- 2,000 a year.
- Closes the filler of a drone's spray tank. It comes off at each refill, by a gloved hand with about 2 N m.
- Zero is the neck's rim. Neck: 84 mm outside, with two turns of right-hand thread, 6 mm pitch, 88 mm over the crest, 1.6 mm wide there, 15° flanks. A bead, also 88 mm, sits at its foot, 22.6 to 24 mm down.
- The tank's top is 45 mm down. Behind the neck, 58 mm from its axis, is the battery plate.
- Gasket: foam ring, 84.4 x 72 mm, 3 mm thick, to be squeezed to 2. It must stay in the lid.
- Air must enter as up to 3.2 litres a minute are sprayed out. A bought duckbill valve does this; it snaps into a 6 mm hole in a 3 mm plate.
- Pesticides, sun, -20 to 50 °C.

Two thousand lids a year pay for a simple mould, but hardly for one with an unscrewing core. So the lid is moulded in polypropylene with a plain bore, and its thread and relief are turned afterwards. Polypropylene stands the chemicals and turns cleanly.

The top is 3 mm thick, as the valve needs, with its hole 15 mm off centre, well inside the gasket. A short seat of about 84 mm at the top grips the 84.4 mm gasket, so it stays in when the lid comes off.

The thread has 0.25 mm of play on the neck. Below it the skirt is plain, 88.6 mm inside, and runs down to 39 mm under the rim. It slides over the neck's crest and bead first, which sets the lid square before the thread bites. 6 mm remain to the tank.

Eighteen ribs give a wet glove its grip. Over them the lid measures about 98 mm, and clears the battery plate by 9 mm.

The part in CadQuery (millimetres):

```python
"""Tank lid."""

import math
import cadquery as cq

DRAFT = 1
RIB_DRAFT = 0.6
FILLER_D = 84
LID_H, LID_T, LID_RIBS, SKIRT_T = 44, 3, 18, 2.4
CAP_RISE = 2
GASKET_SEAT = 1.5
VENT_D, VENT_AT = 6, (0, 15)
NECK_PITCH, NECK_RIDGE, NECK_TIP, NECK_FLANK, NECK_TURNS, NECK_START = 6, 2, 1.6, 15, 2, -18
NECK_PLAY, CAP_GROOVE_TIP, CAP_RELIEF, CAP_THREAD_END = 0.25, 2, -GASKET_SEAT - 1.5 * NECK_PITCH, -21


def slope(angle):
    return math.tan(math.radians(angle))


def helical(section, pitch, turns, start=0):
    """Sweeps a section of (radius, height) along a right-hand helix, which it joins at the angle start."""
    path = cq.Wire.makeHelix(pitch, pitch / 2, section[0][0], center=cq.Vector(0, 0, section[0][1]))
    half_turn = cq.Workplane("XZ").polyline(section).close().sweep(cq.Workplane(obj=path), isFrenet=True)
    return [
        half_turn.rotate((0, 0, 0), (0, 0, 1), start + 180 * k).translate((0, 0, pitch * (k / 2 + start / 360)))
        for k in range(round(2 * turns))
    ]


def tooth(root, tip, z, width, angle=30):
    """A thread's section; width is that at its tip, and angle that of its flanks."""
    flank = abs(tip - root) * slope(angle)
    return [(root, z - width / 2 - flank), (tip, z - width / 2), (tip, z + width / 2), (root, z + width / 2 + flank)]


def cap_groove(neck):
    """The section of the groove that a cap's thread is cut as; its lower flank bears under the neck's ridge."""
    middle = NECK_START - CAP_RISE + (CAP_GROOVE_TIP - NECK_TIP) / 2 + NECK_PLAY * slope(NECK_FLANK)
    return tooth(neck / 2 - NECK_PLAY, neck / 2 + NECK_RIDGE + NECK_PLAY, middle - NECK_PITCH, CAP_GROOVE_TIP, NECK_FLANK)


def screw_cap(neck, height, ribs, rib_d):
    """A ribbed cap, open toward -z; its floor's inner face is z = 0, and presses the gasket on the neck's mouth. Its thread and relief are turned, where a mould would unscrew a core."""
    bore, land, rim = neck / 2 + NECK_PLAY, neck / 2 + NECK_RIDGE + NECK_PLAY + 0.05, LID_T - height
    r, flare = land + SKIRT_T, (CAP_THREAD_END - rim) * slope(RIB_DRAFT)
    profile = [
        (0, 0),
        (bore - 0.25, 0),
        (bore, CAP_THREAD_END + 1),
        (land, CAP_THREAD_END - 0.2),
        (land + flare, rim + 0.8),
        (land + flare + 0.8, rim),
        (r + 0.3, rim),
        (r - 0.3, LID_T - 1.5),
        (r - 1.8, LID_T),
        (0, LID_T),
    ]
    cap = cq.Workplane("XZ").polyline(profile).close().revolve(360, (0, 0, 0), (0, 1, 0))

    rib_h = -1 - rim
    rib = cq.Solid.makeCone(rib_d / 2, rib_d / 2 - rib_h * slope(DRAFT), rib_h)
    cap = cap.union(
        cq.Workplane("XY", origin=(0, 0, rim))
        .polarArray(r + 0.2, 0, 360, ribs)
        .eachpoint(lambda loc: rib.moved(loc), True)
    )

    cap = cap.cut(cq.Workplane("XY", origin=(0, 0, rim)).circle(bore).extrude(-GASKET_SEAT - rim))
    cap = cap.cut(cq.Workplane("XY", origin=(0, 0, CAP_RELIEF)).circle(land).extrude(-GASKET_SEAT - CAP_RELIEF))
    for half_turn in helical(cap_groove(neck), NECK_PITCH, NECK_TURNS + 1, 30):
        cap = cap.cut(half_turn)
    return cap


lid = screw_cap(FILLER_D, LID_H, LID_RIBS, 4)
lid = lid.cut(cq.Workplane("XY").center(*VENT_AT).circle(VENT_D / 2).extrude(LID_T))

result = lid
```
